Between the tubular sleeve of a robot's demonstration tool and its foam hand sits a visible stem, like a wrist. Taking the sleeve's open end as datum, the sleeve is aluminium, 62 mm inside and 70 mm outside, and the hand begins 72 mm beyond it with a glued socket 48.1 mm wide and 27 mm deep. Visitors see it from close by and may pull with 100 N on the hand's hammer, 120 mm from the datum; the whole tool must stay below 1.5 kg, and 1,500 are made a year.

The stem is on show, so it should have no screws and a clean surface. It is turned from hollow 6061-T6 bar and polished.

A 15 mm spigot of 62.09 mm is pressed into the sleeve. Stretching the sleeve by 0.09 mm stresses it to at most 0.09 / 62 × 70,000 = 102 MPa, well within this alloy's strength. A 70 mm shoulder meets the sleeve flush, and a short cone leads to the 58 mm stem. At the far end a spigot 48 mm wide and 26 mm long leaves a thin glue line in the hand.

A 40 mm bore runs through all 113 mm and takes out 383 g, leaving about 395 g. The thinnest wall, 4 mm at the hand's spigot, sees a pull of 100 N at 48 mm: 4800 / 5620 = 0.9 MPa. The bore could be larger for strength; the remaining wall suits a standard hollow bar.

The part in CadQuery (millimetres):

```python
"""Tool stem."""

import math
import cadquery as cq

TIGHT = 0.015  # the pressed spigot's radius is three times this over the sleeve's
SLEEVE_D = 70
SLEEVE_BORE = 62
TOOL_SLEEVE_Z = (-7, 132)
STEM_D = 58
FIST_Z = 204
STEM_L = FIST_Z - TOOL_SLEEVE_Z[1]
STEM_BORE = 40
STEM_SPIGOT = (48, 26)
STEM = [
    (STEM_BORE / 2, -15, 0.5),
    (SLEEVE_BORE / 2 + 3 * TIGHT, -15, 1),
    (SLEEVE_BORE / 2 + 3 * TIGHT, 0),
    (SLEEVE_D / 2, 0),
    (SLEEVE_D / 2, 1.5),
    (STEM_D / 2, 8),
    (STEM_D / 2, STEM_L, 0.5),
    (STEM_SPIGOT[0] / 2, STEM_L),
    (STEM_SPIGOT[0] / 2, STEM_L + STEM_SPIGOT[1], 1),
    (STEM_BORE / 2, STEM_L + STEM_SPIGOT[1], 0.5),
]


def chamfered(profile):
    """A turned profile (r, z) or (r, z, chamfer) with its chamfers drawn out."""
    points = []
    for k, (r, z, *chamfer_size) in enumerate(profile):
        for other in (profile[k - 1], profile[(k + 1) % len(profile)]) if chamfer_size else ():
            share = chamfer_size[0] / math.dist((r, z), other[:2])
            points.append((r + (other[0] - r) * share, z + (other[1] - z) * share))
        if not chamfer_size:
            points.append((r, z))
    return points


stem = cq.Workplane("XZ").polyline(chamfered(STEM)).close().revolve(360, (0, 0, 0), (0, 1, 0))

result = stem
```
